- The moving piece of a nitrogen check valve that opens by gas pressure alone, at 10 mbar or less.
- Datum: its sealing face, z = 0, when shut.
- Seat: rubber crest, 12 in diameter and 0.3 wide.
- Chamber round it: 15.2 across.
- Guide: a bore of 2.24 to 2.36 from z = 3.0 to 8.3. Its near end is also the stop, and about 2 of lift is wanted. Nothing may stand beyond z = 8.3 when open.
- Spring: 5.0 inside, free length 8.5, 0.034 N/mm, bearing on a floor at z = 7.1.
- Works with the stem up or down, in dry clean gas.
- Production needs 16,000 each year.

Opening at a few millibars leaves almost no force to spare for weight or friction. The poppet is therefore a thin PEEK disc with a stem, about 0.2 g. That is 0.002 N, so it works much the same either way up.

The disc is 13.5 across: 0.75 beyond the crest all round, and 0.85 short of the chamber's wall for the gas. At 1.0 thick it lifts exactly 2.0 before it meets the guide, and leaves the spring 6.1. The spring then gives 2.4 x 0.034 = 0.08 N, which on the crest's 113 mm² is 7 mbar.

The stem is 2 in diameter with 0.12 or more of play a side. It is 5.3 long, so 3.3 is guided when shut and its tip is flush with the guide's end when open. A 0.4 chamfer leads it in. The mould parts at the back of the disc, which keeps flash off the sealing face.

The part in build123d (millimetres):

```python
"""Valve poppet. The stem is in its guide before the spring is pressed."""

from build123d import *

VALVE_H = 11
POPPET_D, POPPET_T, POPPET_Z, STEM_D, POPPET_LIFT = 13.5, 1, 2.7, 2, 2
BASE = (Align.CENTER, Align.CENTER, Align.MIN)

with BuildPart() as poppet:
    Cylinder(POPPET_D / 2, POPPET_T, align=BASE)
    with Locations((0, 0, POPPET_T)):
        Cylinder(STEM_D / 2, VALVE_H - POPPET_Z - POPPET_T - POPPET_LIFT, align=BASE)
    chamfer(poppet.edges().sort_by(Axis.Z)[-1], 0.4)

result = poppet.part
```
